Design the housing that holds a paper air filter upright on a workshop compressor's inlet. Heights count from the part's lower end, on the filter's axis.

- **Inlet neck:** aluminium, reaching up to 19 mm. It is 32 mm across at its top and widens downward by 0.02 mm per mm. The joint must be airtight, as dust here reaches the rotors.
- **Element:** 64 mm across, from 32 to 112 mm, with a soft lower cap 6 mm thick and 33 mm in bore. Air enters from outside.
- **Intake pipe:** PP, permanently joined; its 33 mm shoulder stands 48 mm from the axis at 65 mm height, with a 29 mm spigot behind it.
- **Lid:** rests at 102 mm. Its inner ledge, 94.7 mm across, lies from 96 to 98 mm. It comes off by hand.
- **Room:** a valve stands 47 mm from the axis, from 9 to 39 mm up, a quarter turn from the pipe.
- **Surroundings:** wood dust, oil mist, room air up to 40 °C.
- **Quantity:** 1,500 a year.

A thin, round shell with a neck, a spigot and snap cams is a moulding. PP is chosen because the intake pipe is PP, and the two can be spin welded without a seal. Walls are about 2 mm.

The neck's bore follows the taper of the metal neck and is 0.08 mm tighter. That grip alone fails when warm. PP grows by about 0.00013 mm per mm and kelvin more than aluminium, so from 20 to 40 °C the bore gains 32 × 20 × 0.00013 = 0.08 mm on the metal. That is the whole grip, so a hose clip draws the neck shut from 4 to 13 mm up.

The neck has no slits to ease the clip's work. Slits 14 mm high would leave only the 5 mm above them to seal, and once warm, dust could pass through them to the rotors. Without them the clip squeezes an unbroken ring onto the metal. To close the 2 × 19 mm wall by 0.1 mm takes about 0.1 / 32 × 1,300 N/mm² × 38 mm² = 150 N in the band, which a worm-drive clip gives with ease.

Inside, a 34 mm spigot stretches the element's 33 mm cap by 1 mm, so dusty air can't slip under it. The bowl is 84 mm across. That leaves 7 to 8 mm round the element for the air, and almost 6 mm to the valve outside.

Three cams stand 0.8 mm out from the 94 mm rim and catch the lid's ledge. Their undersides slope at 45°, so a pull releases the lid. The mould parts through these cams, and one slide forms the pipe's socket.

The part in CadQuery (millimetres):

```python
"""Filter bowl."""

import cadquery as cq

CAST_R = 1
NECK_D = 32
NECK_H = 22
NECK_TAPER = 0.01
BOWL_D = 84
BOWL_ZS = (22, 30, 85)
BOWL_RIM_D = 94
BOWL_H = 102
FILTER_WALL = 2
SNORKEL = cq.Plane(origin=(-48, 0, 65), xDir=(0, 0, -1), normal=(0, 1, 0))
SNORKEL_DS = (33, 26, 21)
ELEMENT_Z = 32
CAP_T = 6
CLIP_ZS = (4, 13)
BEAD = 0.8
BEAD_R = 25
BEAD_Z = BOWL_H - 3


def outline(*corners):
    """A polygon; a third number on a corner is its radius."""
    points = [corner[:2] for corner in corners]
    sketch = cq.Sketch().polygon([*points, points[0]])
    for corner in corners:
        if len(corner) > 2:
            nearest = cq.selectors.NearestToPointSelector((*corner[:2], 0))
            sketch = sketch.vertices(nearest).fillet(corner[2]).reset()
    return sketch


def turned(*corners, plane="XZ"):
    """A section of (radius, z) revolved about the y axis of plane."""
    return cq.Workplane(plane).placeSketch(outline(*corners)).revolve(360, (0, 0, 0), (0, 1, 0))


w, (throat, low, high), neck, r, rim = FILTER_WALL, BOWL_ZS, NECK_D / 2, BOWL_D / 2, BOWL_RIM_D / 2


def bowl_room():
    """The inside of the filter bowl, round the spigot that carries the element."""
    return turned(
        (0, ELEMENT_Z + CAP_T), (neck + 0.6, ELEMENT_Z + CAP_T), (neck + 1, ELEMENT_Z + 2.5),
        (neck + 1, ELEMENT_Z, 0.6), (neck + w, ELEMENT_Z), (neck + w + 0.3, throat + w, 1),
        (r - w - 1, low + 1.4, 4), (r - w, high + w, w), (rim - w - 0.3, high + w, 1),
        (rim - w, BOWL_H), (0, BOWL_H),
    )


socket, tight, seat = SNORKEL_DS[0] / 2, neck - 0.04, NECK_H - 3

body = turned(
    (0, 0), (neck + w - 0.2, 0), (neck + w - 0.05, CLIP_ZS[0]), (neck + w + 0.04, CLIP_ZS[1]),
    (neck + w + 0.3, throat, 2), (r - 1, low, 6), (r, high, 1), (rim - 0.3, high, 2),
    (rim, BEAD_Z), (rim - 0.1, BOWL_H), (0, BOWL_H),
)

bead = turned(
    (0, BEAD_Z - 2), (BEAD_R + BEAD - 1.6, BEAD_Z - 2), (BEAD_R + BEAD - 0.02, BEAD_Z - 0.4),
    (BEAD_R + BEAD, BEAD_Z), (BEAD_R - 0.4, BOWL_H - 0.3), (0, BOWL_H - 0.3),
).translate((rim - BEAD_R, 0, 0))
for angle in (60, 180, 300):
    body = body.union(bead.rotate((0, 0, 0), (0, 0, 1), angle))

# The snorkel socket, blended into the side of the bowl
body = body.union(turned((0, -16), (socket + 0.4, -16), (socket, 0), (0, 0), plane=SNORKEL))
seam = cq.selectors.BoxSelector((-45, -18, 47), (-35, 18, 83), boundingbox=True)
body = body.edges(seam).fillet(CAST_R)

body = body.cut(bowl_room())
body = body.cut(turned((0, -18), (socket - w - 0.3, -18), (socket - w, 0), (0, 0), plane=SNORKEL))
# The neck's bore, an unbroken ring that the hose clip squeezes onto the metal
result = body.cut(turned(
    (0, 0), (tight + NECK_TAPER * seat, 0), (tight, seat),
    (neck - 0.6, ELEMENT_Z + CAP_T), (0, ELEMENT_Z + CAP_T),
))
```
